One person carries an 18.5 kg robotic mower by the rear handle you are to design. Count on 180 N, doubled for a jerk.

Use the raked frame of the hood: x from the middle, y rearward, z = 0 at the hood's crown; mm. The handle fixes to a tray whose flat rim lies at z = −27.7 and ends at y = 248. The tray has bosses, 7.2 across and with their tops at z = −27.5, for 3.5 screws from above at (±74, 198) and (±42, 238). Behind y = 187, its ribs, posts and antenna rise as high as z = −15 within x = ±62.5, as far as y = 229.5; keep clear of them. The hood covers them: its lower edge is at z = −23.5 and it ends at y = 254. Two side frames stop at y = 186.5, and the handle must carry on their outer line to within about 2 mm: x = ±98 at z = −27 and ±104 at z = −42.

A straight screwdriver, 6 thick, must pass at x = ±77, y = 323 to reach a lid below. Stay ahead of y = 350. A gloved hand has to fit. Outdoors all year; 20,000 a year.

The load hangs well behind the screws, so stiffness decides: PA6-GF30, moulded as a bow that is open below. That keeps the walls at about 2.5 to 3.5 mm and lets the mould open straight up and down.

A 3 mm shelf lies on the tray's bosses, 0.2 mm above its rim, under the hood, and turns down at its end. When the grip is pulled up, the shelf bears on the front edges of the front bosses and the rear screws hold. With 360 N at y = 313, levered about y = 194.4, the two screws at y = 238 share 360 × 118.6 / 43.6 = 980 N, or 490 N each if the front pair gives no help.

The grip is 33 mm high and 24 mm wide at its foot, and leans in toward the top. Between it and the shelf are 43 mm for gloved fingers. The fingers lift on the lower edges of its two walls, only 2.5 and 3 mm thick. Left square, these edges would dig into the fingers, so they are rounded by 1 mm. The rear corners slope away from y = 325 in the middle to 303 at the sides, which lets the screwdriver pass.

The part in build123d (millimetres):

```python
"""Handle."""

import math
from build123d import *

UP = (0, 0, 1)
SIDES = (1, -1)
WALL, SKIN = 3.2, 2.5  # half of each is a radius for inside corners
COVE = WALL / 2
CLEAR = {2.9: 3.3, 3.5: 4.0, 4.2: 4.7}
HOOD_END = 254
HOOD_RIM = -23.5
TRAY_RIM = -27.5  # the tops of the tray's bosses
HANDLE_TABS = [(74, 198), (42, 238)]
TAB_T = 3
HANDLE, HANDLE_GRIP, HANDLE_Y = [(104, 150, 1), (99, 303, 22), (58, 325, 40)], 24, 187
TRUSS_X = 88.8


def loop(corners):
    """A closed wire through corners (x, y, z, radius), each rounded by its radius."""
    turns = []
    for before, corner, after in zip([corners[-1], *corners], corners, [*corners[1:], corners[0]]):
        at, radius = Vector(corner[:3]), corner[3]
        back, on = (Vector(before[:3]) - at).normalized(), (Vector(after[:3]) - at).normalized()
        half = math.radians(back.get_angle(on)) / 2
        reach = radius / math.tan(half)
        turns.append((at + back * reach, at + (back + on).normalized() * (radius / math.sin(half) - radius), at + on * reach) if radius else (at,))
    edges = []
    for turn, following in zip(turns, [*turns[1:], turns[0]]):
        edges += [Edge.make_three_point_arc(*turn)] if len(turn) == 3 else []
        edges.append(Edge.make_line(turn[-1], following[0]))
    return Wire(edges)


def whole(half):
    return [*half, *((-x, y, r) for x, y, r in reversed(half))]


def both(places):
    """Each place, and its twin on the other side."""
    return [(side * x, *rest) for x, *rest in places for side in SIDES]


def inset(outline, depth, least=0.4):
    """The outline drawn in by depth all round; no rounded corner gets tighter than least."""
    sense = math.copysign(1, sum(a[0] * b[1] - b[0] * a[1] for a, b in zip(outline, [*outline[1:], outline[0]])))
    corners = []
    for before, (x, y, radius), after in zip([outline[-1], *outline], outline, [*outline[1:], outline[0]]):
        a, b = Vector(x - before[0], y - before[1]).normalized(), Vector(after[0] - x, after[1] - y).normalized()
        shift = Vector(-a.Y - b.Y, a.X + b.X) * (sense * depth / (1 + a.dot(b)))
        corners.append((x + shift.X, y + shift.Y, radius and max(radius - depth * sense * math.copysign(1, a.cross(b).Z), least)))
    return corners


def level(outline, z, depth=0, slope=0, least=0.4):
    """The outline, drawn in by depth, on a plane that rises to the rear by slope."""
    return loop([(x, y, z + slope * y, r) for x, y, r in inset(outline, depth, least)])


def upright(profile, x, depth=0):
    return loop([(x, y, z, r) for y, z, r in inset(profile, depth)])


def stack(*wires, smooth=False):
    return Solid.make_loft(wires, ruled=not smooth)


def taper(length, draft):
    return abs(length) * math.tan(math.radians(draft))


def slab(outline, z0, z1, draft=1.0, slope=0):
    """The outline at z0, drafted in toward z1."""
    return stack(level(outline, z0, 0, slope), level(outline, z1, taper(z1 - z0, draft), slope))


def across(profile, x0=-300, x1=300, depth=0):
    return Solid.extrude(Face(upright(profile, x0, depth)), (x1 - x0, 0, 0))


def rod(at, way, d, length):
    return Solid.make_cylinder(d / 2, length, Plane(origin=at, z_dir=way))


def edges_at(shape, z, slope=0):
    """The edges that lie on a plane which rises to the rear by slope."""
    return shape.edges().filter_by(lambda edge: all(abs(p.Z - slope * p.Y - z) < 0.02 for p in (edge @ 0, edge @ 0.5, edge @ 1)))


def inside_corners(shape):
    """The edges where two faces meet in a notch."""
    normals, corners = {}, ShapeList()
    for face in shape.faces():
        for edge in face.edges():
            normal = face.normal_at(edge @ 0.5)
            if edge in normals and normals[edge].cross(normal).dot(edge % 0.5) > 0.4:
                corners.append(edge)
            normals[edge] = normal
    return corners


outline = whole(HANDLE)
opening = whole([(TRUSS_X, 140, 1), (TRUSS_X - 6, HANDLE[1][1] - 14, 16), (52, HANDLE[2][1] - HANDLE_GRIP, 30)])
top, bottom, end = HOOD_RIM - 0.5, -57, HOOD_END + 4
with BuildPart() as inner_wall:
    add([slab(inset(opening, -3.5), top + 1, bottom - 2, 0.8), slab(inset(outline, -20), top - 3, top + 2)])
    fillet(inside_corners(inner_wall), COVE)
with BuildPart() as room:
    add(stack(*(level(outline, z, depth, least=2 * COVE) for z, depth in ((bottom - 1, 3), (-42, 3.5), (-30, 8), (top - 3, 11)))))
    fillet(edges_at(room, top - 3), COVE)
    add(inner_wall.part, mode=Mode.SUBTRACT)
with BuildPart() as opened:
    add(slab(opening, top + 1, bottom - 2, -0.8))
    # the shelf that lies on the tray's bosses, under the hood's tail, and is turned down at its end
    add(across([(130, TRAY_RIM, 0), (end - 3.4, TRAY_RIM, COVE), (end - 3, bottom + 7, 0), (end - 0.4, bottom + 7, 0), (end, TRAY_RIM + TAB_T, 0), (130, TRAY_RIM + TAB_T, 0)]), mode=Mode.SUBTRACT)
    fillet(opened.edges(Select.NEW).filter_by_position(Axis.Z, bottom + 8, TRAY_RIM + 1).filter_by_position(Axis.Y, HANDLE_Y, end), SKIN / 2)
with BuildPart() as handle:
    add(stack(level(outline, bottom), level(outline, -41, 0.5), level(outline, -27.5, 6), level(outline, top, 11)))
    add([room.part, opened.part], mode=Mode.SUBTRACT)
    split(bisect_by=Plane(origin=(0, HANDLE_Y, top), z_dir=(0, 1, -0.012)))
    add(slab(whole([(64, 150, 1), (64, 231, 10)]), TRAY_RIM - 1, TRAY_RIM + TAB_T + 1), mode=Mode.SUBTRACT)
    add([rod((x, y, TRAY_RIM - 1), UP, CLEAR[3.5], 5) for x, y in both(HANDLE_TABS)], mode=Mode.SUBTRACT)
    # the fingers lift on the lower edges of both walls; those at the side frames stay square
    fillet(edges_at(handle, bottom).filter_by(lambda edge: (edge @ 0.5).Y > HANDLE_Y), 1)

result = handle.part
```
